This plug closes the inner end of a pool robot's rotating brush and lets it run on a fixed acetal pin. With the robot's centre plane as zero, the pin is 12 mm in diameter and ends at 17 mm, its hub has a thrust face at 3.5 mm, and the brush tube begins at 9 mm with a bore of 42.2 mm; a soft sleeve of 53 mm outside diameter starts at 10 mm and must not creep inward off the tube. The brush turns at 70 rpm in water with sand, a stalled track tips up to 35 N onto this end, and four plugs a robot make 120,000 a year.

At 35 N on about 12 × 12 mm of bearing the pressure is only 0.24 MPa, and the sliding speed is 0.04 m/s. Polypropylene is enough for that, runs wet against the acetal pin, and is cheap at this number. The plug is moulded, parted at its flange.

Two rings stand on one 2.5 mm web. The outer one is pressed into the tube for 7 mm, 0.14 mm oversize on the radius at its root. The inner one is the bearing, from 3.8 to 18 mm, so it covers the pin's whole length. Keeping them apart avoids a thick lump that would sink, and the press fit doesn't squeeze the bore.

The flange is 56 mm across, 3 mm more than the sleeve, and so stops it. The bearing's inner end stands 0.3 mm from the hub's thrust face.

The model, in build123d:

```python
"""Tube plug."""

from functools import cache
from build123d import *

WALL = 2.5
PLAY = 0.3
SLEEVE_R = 26.5
TUBE_X = (9, 162.5)
TUBE_R = 23.3
TUBE_WALL = 2.2
CENTRE_HALF = 3.5
CENTRE_PIN_D = 12


def point(axis, u, v, w):
    return Vector({"x": (w, u, v), "y": (u, w, v), "z": (u, v, w)}[axis])


def turned(profile, axis="z", at=(0, 0)):
    """A profile of (radius, place on the axis), revolved."""
    face = Face(Wire.make_polygon([point(axis, at[0] + r, at[1], w) for r, w in profile]))
    return Solid.revolve(face, 360, Axis(point(axis, *at, 0), point(axis, 0, 0, 1)))


def join(*features):
    add(list(features), clean=False)


@cache
def make_tube_plug():
    x0, fit, bore = TUBE_X[0], TUBE_R - TUBE_WALL + 0.14, CENTRE_PIN_D / 2 + 0.25
    face = CENTRE_HALF + PLAY
    with BuildPart() as plug:
        join(turned([(bore + 0.5, face), (bore + 2.4, face), (bore + 2.6, x0 - WALL), (SLEEVE_R + 1.5, x0 - WALL), (SLEEVE_R + 1.5, x0), (fit, x0), (fit - 0.07, x0 + 6.3), (fit - 0.7, x0 + 7), (fit - 2, x0 + 7),
                     (fit - 2.2, x0), (bore + 2.5, x0), (bore + 2.3, x0 + 9), (bore - 0.1, x0 + 9), (bore + 0.05, face + 0.5)]))
    return plug.part


result = make_tube_plug()
```
